Design the swinging jaw of a pair of locking pliers. It turns at (0, 0) on a 7.3 mm rivet between frame walls 7.5 mm apart, and is driven at (-47, -0.5) by a second 7.3 mm rivet between handle ears also 7.5 mm apart (x, z in mm, z toward the tips). Its tip meets the fixed jaw at (-10, 60); that jaw's toothed face leans 20.5° from z, and work about 20 mm thick is the commonest. A spring with a closed loop of 1.1 mm wire, 6.3 mm inside, hooks on at (-28, -5) and pulls up to 26 N. The work pushes back with 6.6 kN at z = 45, and the drive rivet brings 7.2 kN. The jaw may be at most 16 mm wide and must bite 34 HRC bolts, in damp workshops. Yearly need: 200,000.

Bending above the pivot sets the plate's depth. At z = 20 it is about 33 mm deep and 5.7 mm thick inside its shallow recesses: 6,600 × 25/(5.7 × 33²/6) = 159 MPa, low for 42CrMo4 at 50 HRC. Outside the recesses the plate is 6.9 mm thick, which leaves 0.6 mm of play between the walls. Only the toothed block widens, to 14 mm.

The teeth lean 2°, so the faces come parallel after 18.5° of opening, on work about 20 mm thick.

Round the 4 mm spring hole the plate is sunk to 3.2 mm, because a 6.3 mm loop can't close round 6.9 mm of steel.

Drop forging suits a flat piece with two thicknesses: the parting lies in the middle plane, with 5° draft and rounded edges. The two 7.5 mm pivot holes are reamed and the teeth broached before hardening and nickel plating.

The model, in CadQuery:

```python
"""Moving jaw."""

from math import cos, radians, sin, tan
import cadquery as cq

ORIGIN = cq.Vector(0, 0, 0)
A = ORIGIN
B = cq.Vector(-47, 0, -0.5)  # handle pivot
PIVOT_D = 7.5
SHEET = 2
HEAD_W = 11.5
JAW_W, PAD_T = 14, 3.2
JAW_T = HEAD_W - 2 * SHEET - 0.6  # forged to size, to turn between the frame walls
DRAFT = 5
EDGE_R = 0.8
BLEND_R = 1
TIP, TIP_GAP = cq.Vector(-10, 0, 60), 0.04
TOOTH_PITCH, NOTCH_W, NOTCH_DEPTH, TOOTH_R = 4, 3.2, 1.5, 0.5
MOVING_TEETH = dict(side=-1, angle=2, first=3.5, count=9)
MOVING_BLOCK = [(-8.5, 62.5, 2), (-16, 62, 8), (-21, 59, 2), (-20, 33, 3), (-7, 32, 2)]
MOVING_PLATE = [(-9.5, 61.5, 2), (-26.5, 58, 18), (-41, 20, 60), (-58, -0.5, 8), (-50, -10.5, 8), (-37, -6.5, 6), (-26, -13, 12), (-15.5, -5.5, 10),
                (6, -11, 8), (11, 4.5, 8), (-7, 13, 5)]  # the ears round A and B
PANEL, PANEL_DEPTH = [(-30.5, 37.5, 3.9), (-22.5, 37.5, 3.9), (-22.5, 19.5, 3.9), (-30.5, 19.5, 3.9)], 0.6
FLAT, FLAT_DEPTH = [(-20.5, 29, 1.5), (-4, 29, 1.5), (-4, 16.5, 1.5), (-20.5, 16.5, 2.5)], 0.5
PAD = [(-34.5, 7.5, 1.5), (-18.5, 7.5, 1.5), (-18.5, -16, 1.5), (-35.5, -16, 1.5)]
EYE, EYE_D = cq.Vector(-28, 0, -5), 4


def outline(corners, height=0, shift=0):
    """A closed path with rounded corners (x, z, radius); shift moves it to the left of its direction."""
    path = cq.Workplane("XZ").workplane(offset=height)
    points = [cq.Vector(x, z, 0) for x, z, _ in corners]
    for i, (p, corner) in enumerate(zip(points, corners)):
        r = corner[2]
        back = (points[i - 1] - p).normalized()
        ahead = (points[(i + 1) % len(points)] - p).normalized()
        if r:
            half = back.getAngle(ahead) / 2
            middle = (back + ahead).normalized()
            centre = p + middle * (r / sin(half))
            left_turn = ahead.cross(back).z > 0
            scale = (r - shift if left_turn else r + shift) / r
            ends = [p + back * (r / tan(half)), centre - middle * r, p + ahead * (r / tan(half))]
            arc = [centre + (q - centre) * scale for q in ends]
        else:
            arc = [p]
        path = path.lineTo(arc[0].x, arc[0].y) if i else path.moveTo(arc[0].x, arc[0].y)
        if r:
            path = path.threePointArc((arc[1].x, arc[1].y), (arc[2].x, arc[2].y))
    return path.close()


def tapered(corners, start, depth, slope):
    """A block between two outlines; its walls lean to the left of the path."""
    near = outline(corners, start).val()
    far = outline(corners, start + depth, depth * tan(radians(slope))).val()
    return cq.Workplane(obj=cq.Solid.makeLoft([near, far], True))


def bore(at, d):
    """The cylinder to cut away for a hole right across the jaw."""
    return cq.Workplane("XZ", origin=at.toTuple()).circle(d / 2).extrude(20, both=True)


def drafted(corners, thickness):
    """One die's half of a forged plate, with draft and a rounded edge."""
    return tapered(corners, 0, thickness / 2, DRAFT).faces("<Y").edges().fillet(EDGE_R)


def recess(corners, floor, slope):
    """What the die sinks into a forged face; floor counts from the middle plane."""
    return tapered(corners, floor, 3.5, slope).faces(">Y").edges().fillet(EDGE_R)


def tooth_cut(side, angle, first, count):
    """The outline that is cut from a jaw to leave its tip and teeth; side is 1 for the fixed jaw."""
    s, c, x = sin(radians(angle)), cos(radians(angle)), TIP.x + side * TIP_GAP / 2
    notch = (-NOTCH_W / 2, 0), (0, side * NOTCH_DEPTH), (NOTCH_W / 2, 0)
    row = [(first + k * TOOTH_PITCH + along, deep) for k in range(count) for along, deep in notch]
    face = [(x + u * s + v * c, TIP.z - u * c + v * s, TOOTH_R) for u, v in [*row, (row[-1][0] + TOOTH_PITCH, 0)]]
    return [(x - side * 20, TIP.z + 6, 0), (x, TIP.z + 6, 0), (x, TIP.z, 0), *face, (x - side * 20, face[-1][1] - 4, 0)]


def moving_jaw_forging():
    # the foot of the block, where it stands on the plate
    foot = cq.selectors.BoxSelector((-21.5, -JAW_T / 2 - 0.001, 31.5), (-8.5, -JAW_T / 2 + 0.001, 60))
    half = (
        drafted(MOVING_PLATE, JAW_T)
        .union(drafted(MOVING_BLOCK, JAW_W))
        .edges(foot)
        .fillet(BLEND_R)
        .cut(recess(PANEL, JAW_T / 2 - PANEL_DEPTH, 30))
        .cut(recess(FLAT, JAW_T / 2 - FLAT_DEPTH, 30))
        .cut(recess(PAD, PAD_T / 2, 2 * DRAFT))
    )
    return half.union(half.mirror("XZ"))


result = (
    moving_jaw_forging()
    .cut(outline(tooth_cut(**MOVING_TEETH)).extrude(JAW_W, both=True))
    .cut(bore(A, PIVOT_D))
    .cut(bore(B, PIVOT_D))
    .cut(bore(EYE, EYE_D))
)
```
